The lift motor of a combat robot drives a chain of 6.35 mm pitch, with 3.3 mm rollers, 3.18 mm between its plates and 8.9 mm over its pins. The other sprocket has 24 teeth, and the reduction must be 2.4:1. Design the driving end; one is needed a year.

Count outward from the gearbox spindle's shoulder. The spindle has a 3/8-24 UNF thread 12.5 mm long, with an M5 left-hand hole in its end for a retaining screw with a washer, 12.7 mm across and 1.6 mm thick. The chain's plane is at 14.45 mm. A needle bearing without an inner ring, for a 12 mm shaft, is fixed in a housing that ends at 9.25 mm.

The chain pulls up to 1.17 kN, in either direction of rotation, at up to 533 rpm. The gearbox's own bush must not carry that pull alone.

The reduction fixes 10 teeth. To relieve the gearbox, the sprocket has a long hub that runs directly in the needle bearing, so teeth and journal are one piece.

Needles need a hard track. I take 16MnCr5, turned, toothed on the mill, case-hardened and then ground to 11.99 mm on the hub. The 3/8-24 thread runs right through and leaves only 1.2 mm of wall in the hub. The thread is plugged during hardening, so a 0.4 mm case forms outside and the inside stays tough.

The hub ends against the spindle's shoulder, 14.45 mm from the middle of the teeth, which puts the chain in its plane. The teeth are 2.8 mm wide, with bevelled edges to enter the chain. The outer face stands 3.35 mm beyond the spindle, so the retaining screw clamps the sprocket and not the spindle's end.

The part in FreeCAD (millimetres):

```python
"""Motor sprocket. Tapped right through for the gearbox's spindle, 3/8-24 UNF; its hardened hub runs in a needle bearing, which takes the chain's pull.
z = 0 is the middle of the teeth, and z points toward the gearbox: the spindle's shoulder is at z = 14.45."""

import math
import FreeCAD as App
import Part
from FreeCAD import Vector

UNF_D = 9.525
SPINDLE_SHOULDER = 22.2
PITCH, ROLLER_D, TOOTH_W = 6.35, 3.3, 2.8
MOTOR_TEETH = 10
SHORT_CHAIN_Y, LIFT_Y = -49, -12.35  # places across the robot: the chain's middle, and the shoulder of the gearbox's housing, from which the spindle's own shoulder stands out by SPINDLE_SHOULDER
NEEDLE_BORE = 12
JOURNAL_D = NEEDLE_BORE - 0.01
HUB_EDGE = 0.4


def pitch_radius(teeth):
    return PITCH / 2 / math.sin(math.pi / teeth)


def tip_radius(teeth):
    return PITCH * (0.6 + 1 / math.tan(math.pi / teeth)) / 2


MOTOR_HUB_END = LIFT_Y - SPINDLE_SHOULDER - SHORT_CHAIN_Y


def polar(radius, degrees):
    return radius * math.cos(math.radians(degrees)), radius * math.sin(math.radians(degrees))


def half_section(*points):
    """A closed outline of (radius, z), to be revolved about z."""
    corners = [Vector(r, 0, z) for r, z in points]
    return Part.Face(Part.makePolygon(corners + corners[:1]))


def tooth_gap(teeth):
    """A sprocket's gap on +x, to ISO 606: the radii of the seat and the flank, and for its +y side
    the flank's centre, the point where seat and flank meet, and the flank's end on the tips' circle."""
    seat, flank = 0.505 * ROLLER_D + 0.04, 0.12 * ROLLER_D * (teeth + 2)
    way = Vector(*polar(1, 110 + 45 / teeth), 0)
    meet, centre = (Vector(pitch_radius(teeth), 0, 0) + way * reach for reach in (seat, seat + flank))
    tip = tip_radius(teeth)
    turn = math.atan2(centre.y, centre.x) - math.acos((centre.Length ** 2 + tip ** 2 - flank ** 2) / (2 * centre.Length * tip))
    return seat, flank, centre, meet, Vector(*polar(tip, math.degrees(turn)), 0)


def sprocket_outline(teeth):
    seat, flank, centre, meet, end = tooth_gap(teeth)
    step = 360 / teeth
    seat_middle = Vector(pitch_radius(teeth) - seat, 0, 0)
    to_chord = (meet + end) * 0.5 - centre
    flank_middle = centre + to_chord * (flank / to_chord.Length)
    tip_middle = Vector(*polar(tip_radius(teeth), step / 2), 0)
    edges = []
    for k in range(teeth):
        def turned(p, side=1, more=0):
            return App.Rotation(Vector(0, 0, 1), step * (k + more)).multVec(Vector(p.x, side * p.y, 0))

        edges += [
            Part.Arc(turned(end, -1), turned(flank_middle, -1), turned(meet, -1)).toShape(),
            Part.Arc(turned(meet, -1), turned(seat_middle), turned(meet)).toShape(),
            Part.Arc(turned(meet), turned(flank_middle), turned(end)).toShape(),
            Part.Arc(turned(end), turned(tip_middle), turned(end, -1, 1)).toShape(),
        ]
    return Part.Face(Part.Wire(edges))


def sprocket_section(teeth, hub_d=0.0, hub_end=0.0):
    """(radius, z) round a sprocket's blank, from the axis on its plain face to the axis at the end of its hub, if it has one."""
    tip, side, hub = tip_radius(teeth), TOOTH_W / 2, hub_d / 2
    plate = [(0, -side), (tip - 2, -side), (tip, 0.5 - side), (tip, side - 0.5), (tip - 2, side), (hub, side)]
    return plate + ([(hub, hub_end - HUB_EDGE), (hub - HUB_EDGE, hub_end), (0, hub_end)] if hub_d else [])


def sprocket_body(teeth, hub_d=0.0, hub_end=0.0):
    blank = half_section(*sprocket_section(teeth, hub_d, hub_end)).revolve(Vector(0, 0, 0), Vector(0, 0, 1), 360)
    reach = TOOTH_W + hub_end
    outline = sprocket_outline(teeth)
    outline.translate(Vector(0, 0, -reach))
    return blank.common(outline.extrude(Vector(0, 0, 2 * reach)))


sprocket = sprocket_body(MOTOR_TEETH, JOURNAL_D, MOTOR_HUB_END)
hole = Part.makeCylinder(UNF_D / 2, MOTOR_HUB_END + 2 * TOOTH_W, Vector(0, 0, -TOOTH_W))

result = sprocket.cut(hole).removeSplitter()
Part.show(result)
```
